A mower's cutting deck hangs on cranks that swing 43 degrees about 16 mm pivot pins, and this one, at the front, turns an actuator's push into lift. With the deck raised, and measured from the pivot, it takes a 12 mm deck pin 180 mm behind and 53 mm below, and an 8 mm pin 14 mm ahead and 67 mm above, which brings in the actuator and a tie rod whose fork has an 8.3 mm gap. A 25 mm tube to the opposite crank meets one face 48 mm ahead and 100 mm above, and on the same axis an M8 screw holds a sleeve against the other face. A stalled actuator applies 1,500 N at a 66 mm lever, in dust and wet; 1,200 are needed a year.

The fork's 8.3 mm gap settles the thickness: 8 mm plate. All the joints lie in one plane, so a flat S235 profile does the job, laser cut, with its holes finished by drilling. It is powder coated with the bearing faces masked.

Three tapered arms run from a 42 mm round at the pivot to rounds of 32 mm at the deck pin, 26 mm at the rod pin and 38 mm at the tube. The last leaves a rim round the 25 mm tube for its weld. A web fills the corner between the deck arm and the rod arm.

A stalled actuator gives 1,500 N x 66 mm = 99 Nm. Across the pivot bore, the 42 mm round has a section modulus of 2,220 mm3, so the stress is 45 MPa.

The deck and rod holes have 0.2 mm of play; the pivot bore is 16 mm. The hole at the tube is threaded M8 for the sleeve's screw. The flat shape serves both sides.

The model, in FreeCAD:

```python
"""Front bell crank."""

from math import atan2, degrees, hypot, sqrt

import FreeCAD as App
import Part
from FreeCAD import Vector

CRANK_T = 8
ROD_EYE = (-14, 67)
TUBE_EYE = (-48, 100)
DECK_EYE = (180, -53)
PIVOT_D = 16
DECK_PIN_D = 12
LINK_PIN_D = 8
PIN_PLAY = 0.2


def arm(end, width, hub=21):
    """A tapered arm from the round hub at the pivot to a round end of the given width."""
    r = width / 2
    length = hypot(*end)
    c = (hub - r) / length
    s = sqrt(1 - c**2)
    hub_top = Vector(hub * c, hub * s, 0)
    hub_bottom = Vector(hub * c, -hub * s, 0)
    end_bottom = Vector(length + r * c, -r * s, 0)
    end_top = Vector(length + r * c, r * s, 0)
    outline = Part.Wire([
        Part.Arc(hub_top, Vector(-hub, 0, 0), hub_bottom).toShape(),
        Part.LineSegment(hub_bottom, end_bottom).toShape(),
        Part.Arc(end_bottom, Vector(length + r, 0, 0), end_top).toShape(),
        Part.LineSegment(end_top, hub_top).toShape(),
    ])
    solid = Part.Face(outline).extrude(Vector(0, 0, CRANK_T))
    solid.rotate(Vector(0, 0, 0), Vector(0, 0, 1), degrees(atan2(end[1], end[0])))
    return solid


front = True

arms = [(DECK_EYE, 32), (ROD_EYE, 26)] + [(TUBE_EYE, 38)] * front
eyes = [((0, 0), PIVOT_D), (DECK_EYE, DECK_PIN_D + PIN_PLAY), (ROD_EYE, LINK_PIN_D + PIN_PLAY)] + [(TUBE_EYE, 8)] * front

web = Part.makePolygon([
    Vector(0, 0, 0),
    Vector(DECK_EYE[0] / 3, DECK_EYE[1] / 3, 0),
    Vector(ROD_EYE[0] * 0.7, ROD_EYE[1] * 0.7, 0),
    Vector(0, 0, 0),
])
part = Part.Face(web).extrude(Vector(0, 0, CRANK_T))
for end, width in arms:
    part = part.fuse(arm(end, width)).removeSplitter()
for at, d in eyes:
    part = part.cut(Part.makeCylinder(d / 2, CRANK_T, Vector(at[0], at[1], 0)))

result = part.removeSplitter()
Part.show(result)
```
